- A sprung pad that does three jobs on a finger lever's steel shaft: it keeps the shaft in its bore, brakes it, and clicks at both ends of a quarter turn.
- Datum: the shaft's axis; the pad moves square to it.
- Shaft: 14.95 mm across, with a groove 5 mm wide and 11 mm across at its floor. Two pointed dimples in the floor have 120° cones, 4 mm wide at the floor.
- Body: a 5 mm bore guides the pad. It opens into the shaft's bore 7.5 mm from the datum.
- Spring: 4.6 mm outside. Its end must lie 12.2 mm from the datum when the pad is in a dimple. It then presses with 24 N, and with 30 N when the pad is lifted 0.8 mm.
- The lever may need no more than 25 N. Some oil and coolant get in.
- 600 a year.

The pad rubs on the shaft at every quarter turn. It is cheaper to replace than the shaft, so it is the softer of the two: brass, turned from bar and parted off.

Its 120° cone fits the dimples. The tip is cut flat at 1.2 mm, so it stops about 0.35 mm short of the dimple's point and the cone's flanks seat without play. Between the dimples this flat slides on the groove's floor. The cone is shallow enough for the lever to lift the pad 0.8 mm out by turning.

Behind the cone the pad is 4.8 mm across. At least 0.9 mm of this full diameter stands inside the groove, so the groove's sides can't pass it and the shaft stays in, with 0.4 mm of end play: 0.2 mm in the groove and 0.2 mm in the guide bore.

The length of 7.5 mm puts the spring's seat where it is needed. It also leaves 4.7 mm in the guide bore, about one diameter, so the pad doesn't tip.

CAD program (OpenSCAD, mm):

```openscad
// Friction pad. The origin is the middle of its flat tip, 4.7 mm from the shaft's axis
// when the pad is in a dimple; z runs away from the shaft, towards the spring.

$fn = 96;

PAD_D = 4.8;
PAD_L = 7.5;
DETENT_ANGLE = 120;
PAD_TIP = 1.2;
DETENT_SLOPE = 2 * tan(DETENT_ANGLE / 2);
CHAMFER = 0.3;

// Revolves a half section about z. A corner is [diameter, z].
module turned(corners)
    rotate_extrude()
        polygon([for (c = corners) [c[0] / 2, c[1]]]);

turned([
    [0, 0],
    [PAD_TIP, 0],
    [PAD_D, (PAD_D - PAD_TIP) / DETENT_SLOPE],
    [PAD_D, PAD_L - CHAMFER],
    [PAD_D - 2 * CHAMFER, PAD_L],
    [0, PAD_L]
]);
```
